Five copper commutator bars need an insulating body that holds them true on a 2.97 mm shaft at 10,000 rpm, while coil ends are welded to their hooks. Heights are from the rotor core's rear face. The bars are 0.5 mm thick, span 62° each at 3.5 mm outer radius and run from 4.2 to 8.7 mm. Each has two prongs reaching forward to 2.9 mm and an anchor turned inward at the rear, ending at 9.6 mm. The body's front end rests on the core inside a collar of 5.4 mm bore and 2.4 mm height, whose notch, 1.2 mm wide and 1.4 mm deep, must set the angle: the first bar is centred 36° from it. Coil ends surround the body from about 4.8 mm radius, and an oil slinger bears on its rear at 9.9 mm. Make 50,000 a year.

Welding heat would soften a thermoplastic, so the body is phenolic, moulded round the bars and reamed afterwards.

- A flange 9.4 mm across and 1.2 mm thick closes round the last 0.8 mm of the prongs. It fits inside the coils by about 0.1 mm.
- The barrel runs on past the bars and buries the turned-in ends of their anchors, with 0.3 mm of cover at the end.
- Between bars the surface lies at 3.15 mm radius or less, so the slots are at least 0.35 mm deep and the brushes touch only copper.
- The bore is 3 mm. Phenolic is too brittle for a press fit; 0.015 mm a side leaves room for adhesive.
- The 5.2 mm nose slips into the collar down to the core. A lug 1 mm wide and 1.4 mm long enters the notch and sets the angle.

The part in build123d (millimetres):

```python
"""Commutator sleeve. Moulded round the five open segments; z = 0 is the root of their hooks. Its flange closes over their prongs, and its barrel round their anchors."""

from math import cos, pi, radians, sin, tan
from build123d import *

EDGE_BREAK = 0.2
ROOT_RADIUS = 0.3
DRAFT = 1
BORE = 3
SLEEVE_R = 2.6  # the nose that enters the collar
POLES = 5
CORE_Z = 5.5
LAMINATIONS = 26
LAMINATION_T = 0.5
POLE_PITCH, CORE_LENGTH = 360 / POLES, LAMINATIONS * LAMINATION_T
LINER = 0.8
LUG_WIDTH, LUG_LENGTH = 1, 1.4
COIL_WIRE = 0.18
TRACK_R, SEGMENT_T, SEGMENT_SPAN, SEGMENT_BEND, UNDERCUT = 3.5, 0.5, 62, 0.4, 0.35
BARREL_R = TRACK_R - UNDERCUT
HOOK_Z, HOOK_WIDTH, HOOK_LENGTH, HOOK_SLIT, HOOK_LEAN = 22.7, 1.2, 0.9, 0.4, 30
TRACK_LENGTH, PRONG_LENGTH, ANCHOR_LENGTH = 4.5, 1.3, 0.2
FLANGE_R, FLANGE_T, FLANGE_AHEAD = 4.7, 1.2, 0.5
COMMUTATOR_END, REAM_STOCK = 28.4, 0.1
FROM_BASE = (Align.CENTER, Align.CENTER, Align.MIN)
FROM_TOP = (Align.CENTER, Align.CENTER, Align.MAX)
OUTWARD = (Align.MIN, Align.CENTER)


def polar(radius, angle):
    return radius * cos(radians(angle)), radius * sin(radians(angle))


def circles(part, z, *radii):
    """The round edges of these radii at height z."""
    rounds = part.edges().filter_by(GeomType.CIRCLE).filter_by_position(Axis.Z, z - 0.001, z + 0.001)
    return rounds.filter_by(lambda edge: any(abs(edge.radius - radius) < 0.001 for radius in radii))


def sector(radius, span):
    """A wedge about +x that covers the given radius."""
    with BuildSketch() as sketch:
        Polygon((0, 0), *[polar(2 * radius, span * k / 2) for k in (-1, 0, 1)], align=None)
    return sketch.sketch


def make_segment(closed=True):
    """A bar with a hook between two prongs at its front, and an anchor that turns in under its rear end.
    The open hook leans back over the track, away from the winding; an electrode closes it against the bar, on the wire."""
    middle, open_r, open_angle = TRACK_R - SEGMENT_T / 2, SEGMENT_BEND + SEGMENT_T / 2, 90 + HOOK_LEAN
    closed_r = (COIL_WIRE + SEGMENT_T) / 2
    hook_r, hook_angle = (closed_r, 180) if closed else (open_r, open_angle)
    with BuildPart() as segment:
        with BuildSketch():
            Circle(TRACK_R)
            Circle(TRACK_R - SEGMENT_T, mode=Mode.SUBTRACT)
            add(sector(TRACK_R, SEGMENT_SPAN), mode=Mode.INTERSECT)
        extrude(amount=TRACK_LENGTH)
        with BuildSketch():
            add(segment.faces().sort_by(Axis.Z)[0])
            Rectangle(2 * TRACK_R, HOOK_WIDTH + 2 * HOOK_SLIT, align=OUTWARD, mode=Mode.SUBTRACT)
        extrude(amount=PRONG_LENGTH, dir=(0, 0, -1))
        with BuildPart():
            with BuildSketch(Plane.XZ):
                with BuildLine():
                    eye = JernArc((middle, 0), (0, -1), hook_r, hook_angle)
                    PolarLine(eye @ 1, HOOK_LENGTH + pi * closed_r - eye.length, direction=eye % 1)
                    heel = JernArc((middle, TRACK_LENGTH), (0, 1), open_r, open_angle)
                    PolarLine(heel @ 1, ANCHOR_LENGTH, direction=heel % 1)
                trace(line_width=SEGMENT_T)
            revolve(axis=Axis.Z)
            with Locations((TRACK_R, 0)):
                Box(2 * TRACK_R, HOOK_WIDTH, 4 * TRACK_LENGTH, mode=Mode.INTERSECT)
    return segment.part


reamed = True

nose, front, end = CORE_Z + CORE_LENGTH - HOOK_Z, -FLANGE_AHEAD - FLANGE_T, COMMUTATOR_END - HOOK_Z
bore, slope = BORE / 2, tan(radians(DRAFT))
cored = [(bore - REAM_STOCK, end), (bore - REAM_STOCK - (end + FLANGE_AHEAD) * slope, -FLANGE_AHEAD), (bore - REAM_STOCK, nose)]
with BuildPart() as sleeve:
    with BuildSketch(Plane.XZ):
        Polygon((SLEEVE_R - (front - nose) * slope, nose), (SLEEVE_R, front), (FLANGE_R, front), (FLANGE_R, -FLANGE_AHEAD), (TRACK_R, -FLANGE_AHEAD),
                (TRACK_R, 0), (BARREL_R, 0), (BARREL_R - end * slope, end), *cored, align=None)
    revolve(axis=Axis.Z)
    fillet(circles(sleeve, front, SLEEVE_R), ROOT_RADIUS)
    with Locations((0, 0, nose)):
        Cone(bore + EDGE_BREAK, 0, bore + EDGE_BREAK, align=FROM_BASE, mode=Mode.SUBTRACT)
        if reamed:
            Cylinder(bore, end - nose, align=FROM_BASE, mode=Mode.SUBTRACT)
    with Locations((SLEEVE_R, 0, front)):
        Box(2 * LINER, LUG_WIDTH, LUG_LENGTH, align=FROM_TOP)
    with PolarLocations(0, POLES, POLE_PITCH / 2):
        add(make_segment(closed=False), mode=Mode.SUBTRACT)

result = sleeve.part
```
